A long compression spring pushes a drawer out of an instrument. This part keeps the spring straight over the whole stroke, and keeps it captive while the rear panel is off the machine.

All distances run forwards from the inner face of the rear panel, which is 1.5 mm sheet with a 5.5 mm hole on the spring's axis. The drawer's rear wall stands at 122.5 when shut, 119.5 when pressed in and 290.5 when open. That wall has a 10.2 mm round notch on the same axis. A loose washer, 8.4 mm bore and 1.6 thick, sits between spring and wall.

The spring has a 9.1 mm bore, is 490 long when free, and pushes with 8.3 N shut and 4.5 N open. It rubs along the part at each opening, dry. We build 1,500 a year.

A spring 490 mm long and about 10 mm wide buckles unless something runs through it. The rod is 8 mm in diameter, which leaves 0.55 mm all round inside the spring and lets the washer slide.

Its length is 305 mm, so with the drawer open the tip still reaches 14.5 mm past the rear face of the drawer's wall and the washer cannot drop off. Both ends have M5 threads 12 mm deep: one for the screw through the panel, the other for a domed screw. That screw's 9.5 mm head holds the washer, yet passes the 10.2 mm notch.

Aluminium 6061-T6 is enough, since the rod takes the spring's push only while it keeps the spring captive, and that is about 4 N. Fixed at one end, the 40 g rod droops about 0.1 mm under its own weight, against 1.1 mm of room in the notch. The bar keeps its stock diameter; only the ends are faced, drilled and tapped. Hard anodising, 30 µm, resists the rubbing coils. Both threads are plugged for it, since the coat would narrow them by about 0.06 mm and the screws could bind.

The model, in FreeCAD:

```python
"""Spring rod."""

import FreeCAD as App
import Part
from FreeCAD import Vector

ROD_D = 8
ROD_L = 305
ROD_THREAD = 12
THREAD_PITCH = {2.5: 0.45, 3: 0.5, 4: 0.7, 5: 0.8, 6: 1, 8: 1}
UP = Vector(0, 0, 1)
DOWN = Vector(0, 0, -1)


def tapped(shape, d, depth, places):
    """Blind threads, entered from each place along its direction."""
    for point, direction in places:
        thread = Part.makeCylinder(d / 2, depth, point, direction)
        drill = Part.makeCylinder(
            (d - THREAD_PITCH[d]) / 2, depth + 3 * THREAD_PITCH[d], point, direction
        )
        shape = shape.cut(thread).cut(drill)
    return shape


rod = Part.makeCylinder(ROD_D / 2, ROD_L)
rod = tapped(rod, 5, ROD_THREAD, [(Vector(0, 0, 0), UP), (Vector(0, 0, ROD_L), DOWN)])

result = rod
Part.show(result)
```
